- A second barrier between live copper and the steel panel that slopes over it at 45° in a 58 V battery.
- Datum on the panel's underside: x to the rear from mid-depth, y up the slope from its lower edge.
- Copper below: a fuse and its bars between x = −20 and 50. One bar's upper edge comes within about 10 mm of the steel near y = 28, and that bar runs on forward to x = −88. Another, the plus bar, x = 30 to 50, runs 19.5 mm under the steel up to y = 118, where an arm 20 mm wide turns forward to x = −7 under the plus socket. Both bars are epoxy-coated except at their bolted joints.
- Fixing points: M4 steel studs at (42, 24) and (38, 75), which reach 8.5 mm below the panel, with steel flange nuts 10 mm across.
- Keep clear of socket nuts that reach x = 18 above y = 47, a nut that begins at x = 62 near y = 24, and a lock nut that ends at x = −32, above y = 47.
- Air inside may reach 83 °C; the material must not feed a flame.
- 10,000 a year.

Air already separates the copper from the steel by 10 mm or more, so this piece only has to stop a loose nut or a shifted bar from bridging the gap. Film of 0.5 mm is enough. Flame-retardant polycarbonate stands the 83 °C, and a steel-rule die cuts it without an expensive tool.

The shape is an L. Its lower arm, x −104 to 58 and y 10 to 44, covers the fuse and the near bar as far as its forward end. The air gap there is about 10 mm, which a loose M8 fuse nut with its 18 mm washer can bridge. The arm ends 16 mm past the bar's upper edge and its forward end, which puts the nearest bare steel 18.9 mm away (√(16² + 10²)), out of the washer's reach; 4 mm past the bar would leave only 10.8 mm. At y = 44 and below it stays 3 mm clear of the socket nuts and the lock nut. Its upright, x 24 to 58, follows the second bar to y = 125, 7 mm past the bar's end. Forward of x = 24 that bar's arm has no film over it and relies on the air gap, 13 mm to the socket nuts. The same fuse nut can bridge that, and the arm is bare at its bolted joint, so the panel's designer is asked for an insulating cap over each of the four nuts round the plus socket, 6.5 mm wide inside and 8 mm deep, bonded to the panel. The inner corner leaves out the sockets, whose nuts would otherwise hold the film off the panel. The rear edge stops 4 mm short of the neighbouring nut. That nut reaches 11 mm below the panel and so comes within 15 mm of the second bar (12 mm across and 8.5 mm down), which the fuse nut can bridge too; the panel's designer is asked to cap it likewise, 9 mm wide inside and 11.5 mm deep.

Two 4.5 mm holes drop over the studs. The lower arm reaches 146 mm forward of the nearer stud, and held by the studs alone its tip would sag by about 10 mm, as much as the gap to the bar. The film's back therefore carries a flame-retardant acrylic adhesive that stands the 83 °C.

The studs and their nuts stand bare through the film and end 11 mm from the second bar (19.5 − 8.5), where a loose M8 fuse nut with its 18 mm washer could bridge the gap. Each stud therefore has an insulating cap, 10.5 mm wide inside and 9 mm deep, bonded to the film once its nut is tight. With its 1 mm wall the cap ends 10.5 mm below the panel, 9 mm from the bar. The cap is a piece of its own, as it goes on after the nut, so the model below leaves it out. It is a small moulding, drafted to leave its tool. All seven caps, these two and the panel's five, are of flame-retardant polycarbonate, like the film. The film's corners are rounded to 3 mm.

The model, in FreeCAD:

```python
"""Slope liner. Lines the slope over the fuse and the plus bar.
x and y are the brief's; z = 0 is the face towards the copper, and the panel's underside lies on z = 0.5."""

import FreeCAD as App
import Part
from FreeCAD import Vector

CLEAR = {3: 3.4, 4: 4.5, 5: 5.5, 6: 6.6, 8: 8.4}
LINER_T = 0.5
LINER_STUDS = [(42, 24), (38, 75)]  # their caps are pieces of their own
SLOPE_LINER = [(-104, 10), (58, 10), (58, 125), (24, 125), (24, 44), (-104, 44)]  # self-adhesive on the panel's side


def outline(points, radius, height):
    wire = Part.makePolygon([Vector(x, y, 0) for x, y in points + points[:1]])
    plate = Part.Face(wire).extrude(Vector(0, 0, height))
    corners = [e for e in plate.Edges if e.BoundBox.ZLength > height / 2]
    return plate.makeFillet(radius, corners)


liner = outline(SLOPE_LINER, 3, LINER_T)
for x, y in LINER_STUDS:
    liner = liner.cut(Part.makeCylinder(CLEAR[4] / 2, LINER_T + 2, Vector(x, y, -1)))

result = liner
Part.show(result)
```
